An infrared camera on top of a robot's head looks up at markers on the ceiling. It needs a housing that keeps knocks and disinfectant mist away from it.

- The housing stands on a flat sheet crown, 1.5 mm thick. At most 73 mm across is free round the camera's axis.
- Camera: 38 × 38 × 20, corners rounded by 4, with a 16 mm lens that brings it to 38 high. Two M3 threads in its base, 28 apart, are reached by screws from under the crown. The same screws may hold the housing.
- Its lead goes down through a 12 mm hole in the crown, on the axis.
- Window: a round plate, 66 across and 2 thick, bonded in place and at least 3 mm above the lens.
- 500 a year, in the robot's white.

A round cup suits the round window. At 500 a year it is turned from aluminium bar, with no mould to pay for, and powder coated white.

The floor is 3 mm thick. Camera and crown clamp it between them: two screws pass crown and floor through 3.4 mm holes and pull on the camera's threads. A 12 mm hole lets the lead through.

The two screws alone don't seal floor to crown: liquid that settles on the crown would creep between them to that hole, and so to the camera's base and into the head. So once the screws are tight, a 1 mm fillet of neutral-cure silicone goes all round the housing's foot. That makes it 72 across there, still inside the free 73. To take the housing off, the fillet is cut with a knife, and a new one is laid afterwards.

Height adds up from there. Floor and camera reach 41 mm, the window's underside lies at 45, and the top at 47. So the lens has 4 mm of air, and the window ends flush, so no rim pools liquid on it.

Outside it is 70 across, inside the free 73. The 62 mm bore clears the camera's corners by almost 6. The window drops into a 66.6 mm recess and rests on a ledge about 2 mm wide, which takes the adhesive.

The model, in CadQuery:

```python
"""Turret."""

import cadquery as cq

EDGE_BREAK = 0.3  # on edges that a hand meets
CLEAR = {3: 3.4, 4: 4.5, 5: 5.5, 6: 6.6}  # clearance holes, ISO 273 medium
BUSH_HOLE = 12
TURRET_D = 70  # a 1 mm fillet of silicone, which seals the foot to the crown, makes it 72 there
TURRET_H = 47
TURRET_WALL = 3
TURRET_FLOOR = 3
LENS_D = 66
TURRET_HOLES = [(14, 0), (-14, 0)]

LENS_T, LENS_SEAT = 2, LENS_D + 0.6
TURRET_SECTION = [(BUSH_HOLE, 0), (TURRET_D, 0), (TURRET_D, TURRET_H - 0.5), (TURRET_D - 1, TURRET_H), (LENS_SEAT + 2 * EDGE_BREAK, TURRET_H), (LENS_SEAT, TURRET_H - EDGE_BREAK),
                  (LENS_SEAT, TURRET_H - LENS_T), (TURRET_D - 2 * TURRET_WALL - 2, TURRET_H - LENS_T), (TURRET_D - 2 * TURRET_WALL - 2, TURRET_FLOOR), (BUSH_HOLE, TURRET_FLOOR)]

turret = (
    cq.Workplane("XZ")
    .polyline([(d / 2, z) for d, z in TURRET_SECTION])
    .close()
    .revolve(360, (0, 0), (0, 1))
)
holes = cq.Workplane("XY").pushPoints(TURRET_HOLES).circle(CLEAR[3] / 2).extrude(TURRET_FLOOR)

result = turret.cut(holes)
```
